This is the front cover of a mobile robot's mast. It hides a steel spine, cameras and a stop switch, and is what people see first. It carries no load beyond knocks from hands and bins. Datum: y ahead of the seam with the rear cover; heights from the floor.

- Rear cover's outline at the seam, as half widths: 119 mm at z 340, 104 at 742, 84 at 1,110, 60 at 1,282; top at 1,299. The side curves smoothly through 742 and 1,110. Its ends are given as sharp corners: the one at 340 flares out to the deck with a 20 mm radius, and the one at 1,282 is rounded by 24 mm
- Deck opening: half width 144.6 mm below z 340; the cover reaches down to z 264
- Steel inside: to y 50 up to z 420, then tapering to y 11 at z 1,258
- Camera module: a barrel shape 90 × 150 mm, centred at z 417
- Stop button: its collar needs a 67 mm hole and a flat seat 72 mm across at z 892
- Nothing beyond y 80
- Fixing: three blocks, bonded inside the cover at z 580, 772.5 and 1,122.5, take six M4 screws from behind, through the rear cover and the steel
- Silver, no visible screws
- 300 a year

A cover over a metre high would need a very large injection mould, which 300 a year can't pay for. I form it from ABS sheet over one raised tool, rout the edges and openings, and paint it silver. The wall is 3 mm.

Forming sets the shape. The sides lean in by 3° from the seam, so the cover draws straight off the tool, and the front edges have a 10 mm radius so that the sheet doesn't thin to a sharp corner. The front is gently rounded across, with radii of about 240 to 310 mm, which stiffens a tall thin sheet. It leans back as the steel behind it tapers.

A round front would leave the button's collar rocking. So a long flat, leaning 3°, is cut into the curve; at the button it is over 90 mm wide. The router then cuts the 67 mm hole and the barrel-shaped opening. Below the deck the cover widens to a half width of 144 mm and fills the deck's opening with a 0.6 mm seam.

CAD program (build123d, mm):

```python
"""Mast front. Heights are from the floor, but y runs to the rear here and the seam lies at y = -202: the brief's y 50 is -252."""

import functools
import math
from build123d import *

WALL = 3  # of every formed cover
SEAM = 0.6  # between two silver covers
RING_Z, DECK_Z, EDGE_R = 264, 340, 10
MAST_SPLIT = -202
MAST_SIDE = [(119, DECK_Z), (104, 742), (84, 1110), (60, 1282)]  # half width, height
MAST_TOP, MAST_FOOT_HALF, MAST_FLARE_R, MAST_CORNER_R, MAST_DRAFT = 1299, 144, 20, 24, 3
MAST_CROWN_HALF = 175
MAST_CROWN = [  # height, y in the middle, radius of the front
    (184, -280, 283), (264, -274, 258), (344, -269, 239), (424, -270, 254), (504, -271, 263), (584, -267, 263), (664, -262, 263), (744, -257, 263),
    (824, -252, 263), (904, -246, 272), (984, -238, 300), (1064, -232, 310), (1144, -227, 310), (1224, -223, 310), (1304, -218, 310), (1384, -213, 310)]
FLAT_Y, FLAT_Z, FLAT_LEAN = -263.5, 492, 3  # the long flat on the front
POD_Z = 417
POD = (90, 150)
POD_R = (330, 60, 34)
STOP_Z = 892
STOP_HOLE = 67
CUT, KEEP = Mode.SUBTRACT, Mode.INTERSECT
FAR = 2000  # beyond the robot


def span(x0, x1, y0, y1, z0, z1):
    """A box between two corners."""
    return Solid.make_box(abs(x1 - x0), abs(y1 - y0), abs(z1 - z0), Plane((min(x0, x1), min(y0, y1), min(z0, z1))))


def across(y):
    """The plane at y with x across and z up; it faces the front."""
    return Plane((0, y, 0), x_dir=(1, 0, 0), z_dir=(0, -1, 0))


def prism(plane, face, depth):
    """A face laid on a plane and drawn along its normal."""
    return Solid.extrude(plane * face, plane.z_dir * depth)


def bores(places, way, d, depth):
    """Round holes that start at these places."""
    return [Solid.make_cylinder(d / 2, depth, Plane(p, z_dir=way)) for p in places]


@functools.cache
def mast_edge():
    """The right edge of the mast as seen from the front, from the deck through its flare up to the tip."""
    root, waist, neck, tip = MAST_SIDE
    with BuildSketch() as sketch:
        with BuildLine():
            Polyline((0, MAST_TOP), (0, 0), (MAST_FOOT_HALF + 5, 0), (MAST_FOOT_HALF + 5, DECK_Z), root)
            side = ThreePointArc(root, waist, neck)
            TangentArc(neck, tip, tangent=side % 1)
            TangentArc((0, MAST_TOP), tip, tangent=(1, 0))
        make_face()
        fillet(sketch.vertices().sort_by_distance((*root, 0))[0], MAST_FLARE_R)
        fillet(sketch.vertices().sort_by_distance((*tip, 0))[0], MAST_CORNER_R)
    return sorted((e for e in sketch.edges() if e.center().Y > DECK_Z - 1 and e.center().X > 1), key=lambda e: e.center().Y)


def mast_outline(inset, y):
    """The mast's whole outline, standing at y."""
    runs = []
    for edge in mast_edge():
        way = 1 if (edge @ 1).Y - (edge @ 1).X > (edge @ 0).Y - (edge @ 0).X else -1
        spots = [edge @ t + Vector(-(edge % t).Y, (edge % t).X) * way * inset for t in (0, 0.5, 1)[::way]]
        runs.append([Vector(p.X, y, p.Y) for p in spots])
    shelf, *sides, top = runs
    foot = Vector(shelf[0].X, y, RING_Z - 30)
    right = [Edge.make_line(foot, shelf[0]), Edge.make_line(shelf[0], shelf[2]), *(Edge.make_three_point_arc(*run) for run in sides)]
    crest = Edge.make_three_point_arc(top[0], top[2], (-top[0].X, y, top[0].Z))
    return Wire([Edge.make_line((-foot.X, y, foot.Z), foot), *right, crest, *(e.mirror(Plane.YZ) for e in right[::-1])])


def mast_slab(wall, ys, draft=MAST_DRAFT):
    """The outline drawn from one y to another, with draft from the seam."""
    slope = math.copysign(math.tan(math.radians(draft)), ys[1] - ys[0])
    return Solid.make_loft([mast_outline(wall + (y - MAST_SPLIT) * slope, y) for y in ys], ruled=True)


def mast_flat(z, behind=0):
    """The plane of the mast's flat at a height; it faces the front."""
    lean = math.radians(FLAT_LEAN)
    return Plane((0, FLAT_Y + (z - FLAT_Z) * math.tan(lean), z), x_dir=(1, 0, 0), z_dir=(0, -math.cos(lean), math.sin(lean))).offset(-behind)


@functools.cache
def mast_crown(wall=0):
    """All that lies behind the mast's rounded front."""
    sections = []
    for z, middle, radius in MAST_CROWN:
        y = middle + radius - math.sqrt((radius - wall) ** 2 - MAST_CROWN_HALF ** 2)
        corners = [(MAST_CROWN_HALF, y, z), (MAST_CROWN_HALF, MAST_SPLIT + 60, z), (-MAST_CROWN_HALF, MAST_SPLIT + 60, z), (-MAST_CROWN_HALF, y, z)]
        sections.append(Wire([Edge.make_three_point_arc(corners[-1], (0, middle + wall, z), corners[0]), *(Edge.make_line(a, b) for a, b in zip(corners, corners[1:]))]))
    return Solid.make_loft(sections)


@functools.cache
def mast_front_body(wall=0):
    with BuildPart() as mast:
        add(mast_slab(wall, (MAST_SPLIT + 30, MAST_SPLIT - 90)))
        add(mast_crown(wall), mode=KEEP)
        crown = mast.faces().sort_by(SortBy.AREA)[-2:].sort_by(Axis.Y)[0]
        fillet([e for e in crown.edges() if e.center().Z > DECK_Z - 10], EDGE_R - wall)
        split(bisect_by=mast_flat(FLAT_Z, wall), keep=Keep.BOTTOM)
    return mast.part


def pod_outline(grow=0):
    """A barrel: four arcs, and round corners between them."""
    (side, end, corner), (half, tall) = POD_R, (size / 2 for size in POD)
    with BuildSketch() as sketch:
        with Locations((0, POD_Z)):
            SlotOverall(2 * (tall + grow), 2 * (end + grow), rotation=90)
        for s in (1, -1):
            with Locations(Location((s * (half - side), POD_Z), 90)):
                Circle(side + grow, mode=KEEP)
        fillet(sketch.vertices(), corner + grow)
    return sketch.face()


with BuildPart() as shell:
    add(mast_front_body())
    add(span(-MAST_FOOT_HALF, MAST_FOOT_HALF, -FAR, MAST_SPLIT - SEAM / 2, RING_Z, FAR), mode=KEEP)
    add(mast_front_body(WALL), mode=CUT)
    add(prism(across(MAST_SPLIT), pod_outline(), 100), mode=CUT)
    add(bores([(0, MAST_SPLIT, STOP_Z)], (0, -1, 0), STOP_HOLE, 100), mode=CUT)

result = shell.part
```
